Four of these pieces form the square hollow column under a welding robot. Each is welded to its neighbours and to a plate at either end.

- Clear height between the two end plates: 660.12 mm.
- Four M16 threads come through the top plate on a 320 mm square about the column's axis. They must open inside the column, clear of its walls.
- The top plate is 405 mm square and must overhang the column for its weld.
- A stiffener, 9.5 mm thick, comes in along each diagonal and is welded into the column's corner.
- The column bears a tilting moment of 7 kN m, or a twist of 5.3 kN m, when the robot hits a stop.
- Number needed: 1,200 a year, painted with the column.

The threads reach 160 + 8 = 168 mm from the axis. A column of 360 mm outside in 9.53 mm plate has its inner faces at 170.5 mm, so they just clear. The top plate still overhangs by 22.5 mm for the weld.

Each wall is a plain rectangle of 340.94 × 660.12 mm, laser-cut from S235. The width is 360 less two thicknesses. Four equal walls then meet edge to edge at their inner corners and leave a square recess outside. This recess takes the weld and seats the stiffener, and no edge needs a bevel.

Strength doesn't decide the thickness. The box has a section modulus of about 1.46 million mm³, so 7 kN m gives only 5 MPa. The twist gives 5.3 million / (2 × 350.5² × 9.53) ≈ 2 MPa. There are no holes or bends, and the piece fits either way round.

CAD program (build123d, mm):

```python
"""Column wall."""

import math
from build123d import *

PEDESTAL_H = 700


def block(x0, x1, y0, y1, r=0):
    return [(x, y, r) if r else (x, y) for x, y in ((x0, y0), (x1, y0), (x1, y1), (x0, y1))]


FLOOR_T = 15.88
TOP_T = 24
COLUMN_W, COLUMN_T = 360, 9.53  # the robot's four threads lie inside the walls
COLUMN_H = PEDESTAL_H - FLOOR_T - TOP_T


def outline(points, plane=Plane.XY):
    """A polygon; a third number rounds that corner."""
    spots, stretches = [Vector(p[:2]) for p in points], []
    for k, (spot, point) in enumerate(zip(spots, points)):
        back, on = (spots[k - 1] - spot).normalized(), (spots[(k + 1) % len(spots)] - spot).normalized()
        half, r = math.radians(back.get_angle(on)) / 2, point[2] if len(point) > 2 else 0
        stretches.append([spot + back * r / math.tan(half), spot + (back + on).normalized() * r * (1 / math.sin(half) - 1), spot + on * r / math.tan(half)] if r else [spot])
    edges = []
    for here, ahead in zip(stretches, stretches[1:] + stretches[:1]):
        if len(here) > 1:
            edges.append(Edge.make_three_point_arc(*here))
        edges.append(Edge.make_line(here[-1], ahead[0]))
    face = Face(Wire(edges))
    return plane * (face if face.normal_at().Z > 0 else -face)


with BuildPart() as wall:
    extrude(outline(block(0, COLUMN_W - 2 * COLUMN_T, 0, COLUMN_H)), COLUMN_T)

result = wall.part
```
